- Drives or guides one rubber belt of a tracked firefighting robot.
- Belt: 12 pitches of 76 mm to one turn; its inner face runs at 143 mm radius. Drive bars stand 9 mm inward, 39 mm wide at the root and 28 at the tip. Two rows of guide horns leave a 30 mm lane in the belt's middle.
- Hub: flat flange of 88 mm, 12.7 mm inboard of the belt's middle; spigot 39.95 mm, 24.4 mm long; six M8 threads on a 64 mm circle, 10.3 mm deep.
- A fixed bearing housing, 96 mm across, ends 1.3 mm behind the flange's face.
- Peak torque 280 N m, or 1.9 kN at the belt.
- Mud, grit and stones get in. The belt is changed with hand tools, the sprocket coming off with it.
- 80 a year, for front and rear.

The lane between the horns is 30 mm, so 25.4 mm plate fits with 2.3 mm on each side and needs no thinning. Twelve teeth reach 143 mm and carry the belt on their tips. The root lies at 128 mm, 6 mm under the drive bars, which leaves mud somewhere to go.

Even if one tooth takes all 1.9 kN at its tip, its 38 mm wide foot sees about 5 MPa. Aluminium is ample, so I use 6061-T6 for its weight. Root corners of 9 mm radius suit a stout cutter; the tips are rounded to 4 mm to spare the rubber.

A dish 6 mm deep in the outer face and eight 30 mm holes each save about 0.3 kg, and the holes let grit out. The back stays flat, as the housing is only 1.3 mm away.

Screw heads sink 10 mm. At 12 kN each, six screws grip with about 350 N m by friction, above the peak torque. Holes and dish are milled first; then the plate is held through its hub for the teeth.

CAD program (FreeCAD, mm):

```python
"""Sprocket. z = 0 is its back, which lies on the hub's flange, 12.7 mm inboard of the belt's middle; z points outboard."""

import math
import FreeCAD as App
import Part
from FreeCAD import Vector

CLEAR = {3: 3.4, 4: 4.5, 5: 5.5, 6: 6.6, 8: 9, 10: 11}
TEETH = 12
SPROCKET_D = 286
SPROCKET_ROOT = 256
SPROCKET_T = 25.4
TOOTH_TIP, TOOTH_FOOT, TOOTH_FILLET = 22, 42, 9
TIP_FILLET = 4
DISH_D, DISH_DEEP, DISH_BEVEL, HUB_D, LIGHT_D, LIGHT_PCD, LIGHTS = 176, 6, 4, 88, 30, 132, 8
WHEEL_PCD, WHEEL_SCREWS, WHEEL_PILOT, WHEEL_SINK = 64, 6, 40, 10
MIDDLE = [(0, 0)]


def polar(radius, angle):
    return radius * math.cos(math.radians(angle)), radius * math.sin(math.radians(angle))


def ring_of(pcd, count, start=0):
    return [polar(pcd / 2, start + k * 360 / count) for k in range(count)]


def half_section(*points):
    """The section of a turned piece: its corners as (diameter, z)."""
    corners = [Vector(d / 2, 0, z) for d, z in points]
    return Part.Face(Part.makePolygon(corners + corners[:1]))


def drill(piece, z, spots, diameter, depth):
    """Holes down from height z of the piece."""
    return piece.cut([Part.makeCylinder(diameter / 2, depth, Vector(x, y, z - depth)) for x, y in spots])


def arc_middle(centre, start, end, radius):
    """The middle of a fillet's arc."""
    return centre + (start + end - centre * 2).normalize() * radius


def tooth_points():
    """One tooth on +x, counterclockwise: the ends and middles of its fillets."""
    root, tip = SPROCKET_ROOT / 2, SPROCKET_D / 2 - 0.05
    foot = Vector(root - 4, TOOTH_FOOT / 2, 0)
    along = (Vector(SPROCKET_D / 2, TOOTH_TIP / 2, 0) - foot).normalize()
    normal = Vector(-along.y, along.x, 0)
    distance = foot.dot(normal)

    # the root fillet lies outside the flank, the tip fillet inside it
    half = []
    for circle, radius in ((root, TOOTH_FILLET), (tip, -TIP_FILLET)):
        offset = distance + radius
        reach = circle + radius
        centre = normal * offset + along * math.sqrt(reach ** 2 - offset ** 2)
        on_circle = centre * (circle / reach)
        on_flank = centre - normal * radius
        middle = arc_middle(centre, on_circle, on_flank, abs(radius))
        half += [on_circle, middle, on_flank] if radius > 0 else [on_flank, middle, on_circle]
    return [Vector(p.x, -p.y, 0) for p in half] + half[::-1]


WHEEL_HOLES = ring_of(WHEEL_PCD, WHEEL_SCREWS, 30)

tooth = tooth_points()
# the tip and, after the tooth, the root up to the next tooth
tip_middle = Vector(SPROCKET_D / 2 - 0.05, 0, 0)
root_middle = Vector(*polar(SPROCKET_ROOT / 2, 180 / TEETH), 0)
outline = []
for k in range(TEETH):
    turn = App.Rotation(Vector(0, 0, 1), k * 360 / TEETH)
    following = App.Rotation(Vector(0, 0, 1), (k + 1) % TEETH * 360 / TEETH)
    p = [turn.multVec(point) for point in tooth]
    outline += [
        Part.Arc(p[0], p[1], p[2]).toShape(),
        Part.LineSegment(p[2], p[3]).toShape(),
        Part.Arc(p[3], p[4], p[5]).toShape(),
        Part.Arc(p[5], turn.multVec(tip_middle), p[6]).toShape(),
        Part.Arc(p[6], p[7], p[8]).toShape(),
        Part.LineSegment(p[8], p[9]).toShape(),
        Part.Arc(p[9], p[10], p[11]).toShape(),
        Part.Arc(p[11], turn.multVec(root_middle), following.multVec(tooth[0])).toShape(),
    ]
sprocket = Part.Face(Part.Wire(outline)).extrude(Vector(0, 0, SPROCKET_T))

floor = SPROCKET_T - DISH_DEEP
dish = half_section((HUB_D, floor), (DISH_D, floor), (DISH_D, SPROCKET_T - DISH_BEVEL), (DISH_D + 2 * DISH_BEVEL, SPROCKET_T),
                    (HUB_D - DISH_BEVEL, SPROCKET_T), (HUB_D, SPROCKET_T - DISH_BEVEL / 2))
sprocket = sprocket.cut(dish.revolve(Vector(0, 0, 0), Vector(0, 0, 1), 360))
sprocket = drill(sprocket, SPROCKET_T, ring_of(LIGHT_PCD, LIGHTS), LIGHT_D, SPROCKET_T)
sprocket = drill(sprocket, SPROCKET_T, MIDDLE, WHEEL_PILOT, SPROCKET_T)
sprocket = drill(sprocket, SPROCKET_T, WHEEL_HOLES, CLEAR[8], SPROCKET_T)
sprocket = drill(sprocket, SPROCKET_T, WHEEL_HOLES, 14.5, WHEEL_SINK)

result = sprocket
Part.show(result)
```
